A fruit press is driven by a nut that climbs down a fixed upright screw, Tr24 x 5, right hand. The nut sits at the lower end of a tube, 40 mm outside and 36 mm inside, which turns it with up to 50 N m and follows it down over the screw. Its lower face slides on a flat plastic washer, 35 mm outside and 25 mm inside, and pushes with 8 kN. The user runs the nut on from above, without seeing the thread, at every pressing. Juice and washing water reach it, and the thread is oiled by hand. 1,500 a year.

I turn it from S355 bar, which takes the weld to the tube and carries the thread without an insert.

The thread is 40 mm long, a little over seven working turns. The load spreads over about 1,250 mm², so the flanks see 6.4 MPa, low enough for oiled steel on steel. Above it the bore opens to 26 mm, and the 24 mm screw passes freely.

The body is 40 mm across, flush with the tube, and 52 mm long. An 8 mm neck of 35.6 mm diameter centres the tube for welding. The joint is 12 mm above the end of the thread, which keeps the heat and distortion away from it.

Below, a countersink from 25 mm finds the screw's tip. The flat face outside it covers the washer's full width, and 8 kN on 471 mm² is 17 MPa. The thread stays bare; the outside is coated.

The part in FreeCAD (millimetres):

```python
"""Drive nut. The sleeve is welded on its neck, and its lower face pushes the thrust washer."""

from math import radians, tan

import FreeCAD as App
import Part
from FreeCAD import Vector

TR_D, LEAD, TR_DEPTH, TR_ROOT, TR_FLANK = 24, 5, 2.75, 1.8, 15
NUT_BORE = TR_D - LEAD
NUT_D, NUT_BODY, NECK_L = 40, 52, 8
NUT_THREAD_L, NUT_RECESS, NUT_MOUTH = 40, 26, 25  # the mouth is countersunk, to find the screw
NUT_L = NUT_BODY + NECK_L
CHAMFER = 1
SLEEVE_D = 40
SLEEVE_WALL = 2
NECK_D = SLEEVE_D - 2 * SLEEVE_WALL - 0.4


def profile(points):
    """Closed wire in the XZ plane, from (radius, z) points."""
    return Part.makePolygon([Vector(r, 0, z) for r, z in points + points[:1]])


def thread_groove(root_r, outward, length):
    """The trapezoidal groove, from z = 0 to length."""
    depth = TR_DEPTH + 0.5
    mouth_r, mouth = root_r + outward * depth, TR_ROOT / 2 + depth * tan(radians(TR_FLANK))
    helix = Part.makeLongHelix(LEAD, length, root_r, 0)
    section = profile([(root_r, -TR_ROOT / 2), (mouth_r, -mouth), (mouth_r, mouth), (root_r, TR_ROOT / 2)])
    return Part.Wire(helix).makePipeShell([section], True, True)


nut = Part.Face(profile([
    (NUT_MOUTH / 2, 0), (NUT_D / 2 - CHAMFER, 0), (NUT_D / 2, CHAMFER), (NUT_D / 2, NUT_BODY), (NECK_D / 2, NUT_BODY),
    (NECK_D / 2, NUT_L - CHAMFER), (NECK_D / 2 - CHAMFER, NUT_L), (NUT_RECESS / 2, NUT_L), (NUT_RECESS / 2, NUT_THREAD_L),
    (NUT_BORE / 2, NUT_THREAD_L), (NUT_BORE / 2, (NUT_MOUTH - NUT_BORE) / 2),
])).revolve(Vector(0, 0, 0), Vector(0, 0, 1), 360)

# the groove starts opposite the seam of the bore, and runs out past both ends of the thread
groove = thread_groove(NUT_BORE / 2 + TR_DEPTH, -1, NUT_THREAD_L + 2 * LEAD)
groove = groove.rotated(Vector(0, 0, 0), Vector(0, 0, 1), 180).translated(Vector(0, 0, -LEAD))

result = nut.cut(groove).removeSplitter()
Part.show(result)
```
